Two battery packs slide in from the rear under a drone's body. This part guides them; separate beams carry their weight.

Datum: its underside, at the centre; x across, y rearward.

- Packs: 3 kg each, 123 x 250 mm, 4 mm apart, with 0.5 mm play outside. Each stands on two 10 mm runners, at x = ±14 and ±113.
- Beams lie under the floor at y = ±60, with M3 holes at x = 0 and ±40. Their posts rise outside x = ±127, between y = 57 and 63 each side.
- The body's underside is at z = 83.2, with M4 holes at (±138, ±43).
- Leg brackets cross at z = 67, within 16 mm of y = 0.
- A front stop bolts on at y = -125.5, with M3 holes at x = ±131.5, z = 12.
- Side load 59 N. Light; outdoors. 120 a year.

As the beams take the weight, thin sheet is enough. The tray is one piece of 1.2 mm 5052, laser-cut flat and bent; this alloy takes the 1.5 mm inside radius well.

The side walls stand 251 mm apart inside, which gives each pack its 0.5 mm. They are 54 mm high and pass under the leg brackets with 13 mm to spare. Their outer faces clear the beams' posts by 0.3 mm. Four ears rise to the body between y = 33 and 54 on each side, between bracket and post, and turn outward for the M4 screws.

At the front each wall turns out into a flange for the stop. These flanges are drilled after bending, so that bend error does not move their holes.

Floor windows, 83 mm wide, lie between the runners, which keep solid metal under them. Three windows in each wall save more mass and leave 10 mm strips between them.

The model, in FreeCAD:

```python
"""Battery tray."""

import math

import FreeCAD as App
import Part
from FreeCAD import Vector

CLEAR = {2.5: 2.9, 3: 3.4, 4: 4.5, 5: 5.5}
LOWER_Z = 390.5
STANDOFF_AT = (112, 60)  # the second number is the y of the beams under the floor
MOUNT_W = 31
PACK_W = 123
PACK_L = 250
PACK_GAP = 4
PACK_PLAY = 0.5
PACK_Z = 308.5
PACK_X = (PACK_W + PACK_GAP) / 2
TRAY_T, TRAY_BEND, TRAY_HALF, TRAY_FLANGE, TRAY_WALL_H = 1.2, 1.5, PACK_X + PACK_W / 2 + PACK_PLAY, 144, 54
TRAY_FRONT, TRAY_WALL_Y, TRAY_EAR_Y, TRAY_SCREW = PACK_L / 2 + PACK_PLAY, 120, (33, 54), (138, 43)
BOX_HALF, CORNER_Z = 135.5, (7, TRAY_WALL_H)  # each wall ends in a flange at the front
LIP_SCREW = (131.5, 12)
TRAY_WINDOWS = [(s * PACK_X, y, 83, length) for s in (1, -1) for y, length in ((-91, 42), (0, 100), (91, 42))]
HANGER_SCREW_X = 40


def both_sides(half):
    """A whole outline from its +x half."""
    return [*half, *((-x, y) for x, y in reversed(half))]


def quarters(x, y):
    return [(x, y), (-x, y), (-x, -y), (x, -y)]


HANGER_Y = (-STANDOFF_AT[1], STANDOFF_AT[1])
HANGER_SCREWS = (-HANGER_SCREW_X, 0, HANGER_SCREW_X)
FLOOR_SCREWS = [(x, y) for y in HANGER_Y for x in HANGER_SCREWS]
TRAY_H = LOWER_Z - PACK_Z + TRAY_T


def tray_wall():
    """A side wall in (y, z), from the tray's underside; its ears rise between the leg bracket and the beams' posts."""
    half = [(TRAY_WALL_Y, 0), (TRAY_WALL_Y, TRAY_WALL_H), (TRAY_EAR_Y[1], TRAY_WALL_H), (TRAY_EAR_Y[1], TRAY_H), (TRAY_EAR_Y[0], TRAY_H), (TRAY_EAR_Y[0], TRAY_H - 12), (MOUNT_W / 2, TRAY_WALL_H)]
    points = [Vector(0, y, z) for y, z in both_sides(half)]
    return Part.Face(Part.makePolygon(points + points[:1]))


def rounded(box, axis, radius=8):
    """A box with its edges along the axis rounded."""
    edges = [e for e in box.Edges if abs(e.tangentAt(e.FirstParameter).dot(axis)) > 0.9]
    return box.makeFillet(radius, edges)


def wall_windows():
    windows = []
    for y in (-76, 0, 76):
        corner = Vector(-TRAY_FLANGE, y - 66 / 2, TRAY_WALL_H / 2 + 2 - 34 / 2)
        windows.append(rounded(Part.makeBox(2 * TRAY_FLANGE, 66, 34, corner), Vector(1, 0, 0)))
    return windows


def bent_strip(points, thickness=TRAY_T, bend=TRAY_BEND):
    """The section of bent sheet, from its middle line with square bends."""
    points = [Vector(x, y, 0) for x, y in points]
    ways = [(b - a).normalize() for a, b in zip(points, points[1:])]
    middle = bend + thickness / 2
    sides, starts, ends = [], [], []
    for offset in (-thickness / 2, thickness / 2):
        side = []
        start = points[0] + Vector(-ways[0].y, ways[0].x, 0) * offset
        starts.append(start)
        for point, before, after in zip(points[1:], ways, ways[1:]):
            left = Vector(-before.y, before.x, 0)
            radius = middle - offset * left.dot(after)
            centre = point + (after - before) * middle
            first = centre - after * radius
            last = centre + before * radius
            side.append(Part.LineSegment(start, first).toShape())
            side.append(Part.Arc(first, centre + (before - after) * (radius / math.sqrt(2)), last).toShape())
            start = last
        end = points[-1] + Vector(-ways[-1].y, ways[-1].x, 0) * offset
        side.append(Part.LineSegment(start, end).toShape())
        ends.append(end)
        sides.append(side)
    right, left = sides
    return Part.Face(Part.Wire([*right, Part.LineSegment(*ends).toShape(), *reversed(left), Part.LineSegment(*starts).toShape()]))


m = TRAY_T / 2
half = [(TRAY_HALF + m, m), (TRAY_HALF + m, TRAY_H - m), (TRAY_FLANGE + 5, TRAY_H - m)]

corner = bent_strip([(TRAY_HALF + m, 2 - TRAY_WALL_Y), (TRAY_HALF + m, m - TRAY_FRONT), (BOX_HALF, m - TRAY_FRONT)])
corner = corner.translated(Vector(0, 0, CORNER_Z[0])).extrude(Vector(0, 0, CORNER_Z[1] - CORNER_Z[0]))
corner = corner.cut(Part.makeCylinder(CLEAR[3] / 2, 2 * TRAY_T, Vector(LIP_SCREW[0], -TRAY_FRONT, LIP_SCREW[1]), Vector(0, 1, 0)))

section = bent_strip([*((-x, z) for x, z in reversed(half)), *half])
section = section.rotated(Vector(0, 0, 0), Vector(1, 0, 0), 90)
tray = section.translated(Vector(0, -TRAY_WALL_Y, 0)).extrude(Vector(0, 2 * TRAY_WALL_Y, 0))
tray = tray.common(tray_wall().translated(Vector(-TRAY_FLANGE, 0, 0)).extrude(Vector(2 * TRAY_FLANGE, 0, 0)))
tray = tray.cut(wall_windows())
tray = tray.multiFuse([corner, corner.mirror(Vector(0, 0, 0), Vector(1, 0, 0))]).removeSplitter()

cuts = []
for x, y, width, length in TRAY_WINDOWS:
    box = Part.makeBox(width, length, TRAY_T, Vector(x - width / 2, y - length / 2, 0))
    cuts.append(rounded(box, Vector(0, 0, 1)))
for x, y in FLOOR_SCREWS:
    cuts.append(Part.makeCylinder(CLEAR[3] / 2, TRAY_T, Vector(x, y, 0)))
for x, y in quarters(*TRAY_SCREW):
    cuts.append(Part.makeCylinder(CLEAR[4] / 2, TRAY_T, Vector(x, y, TRAY_H - TRAY_T)))

result = tray.cut(cuts).removeSplitter()
Part.show(result)
```
